Under the carriage of a welding robot hangs a steel tube, 140 mm wide and 60 mm high with 8 mm corners, that leads cables to a drag chain. Two identical pieces join the tube's top to the carriage's flat underside. Each meets two M10 threads there, 17 mm deep, 92 mm to either side of the tube's middle. The tube and the weight of the chain pull on the more heavily loaded piece with at most 550 N. The threads are cut before the tube assembly is offered up, so its welding errors have to be taken up here. 200 a year.

This is a strap across the tube's top with a screw at each end. I cut it by laser from 10 mm S235, 60 × 220 mm with 10 mm corners, tumble it and weld it to the tube.

The screws stand 22 mm outside the tube's side, so a 16 mm head and its key pass freely from below. Each carries 275 N on a lever of 30 mm to the edge of the tube's flat top. The section's modulus is 60 × 10² / 6 = 1,000 mm³, which gives 8 MPa. Strength would allow thinner plate, but 10 mm stays flat when welded.

The holes are 12 mm for M10, so each screw has 1 mm to every side for the weld's pull. A 25 mm screw enters 15 mm of the 17 mm thread.

The part in OpenSCAD (millimetres):

```openscad
// Tow pad.

$fn = 96;

clear_10 = 11;  // ISO 273 medium
tow_pad = [60, 220, 10];
tow_screw_y = 92;
corner_r = 10;
eps = 0.01;

module oblong(w, h, r) {
    offset(r) square([w - 2 * r, h - 2 * r], center = true);
}

// Plain holes, through the plate
module drilled(spots, d, depth) {
    for (p = spots)
        translate([p[0], p[1], -eps]) cylinder(d = d, h = depth + 2 * eps);
}

module make_tow_pad() {
    t = tow_pad[2];
    difference() {
        linear_extrude(t) oblong(tow_pad[0], tow_pad[1], corner_r);
        drilled([[0, -tow_screw_y], [0, tow_screw_y]], clear_10 + 1, t);
    }
}

make_tow_pad();
```
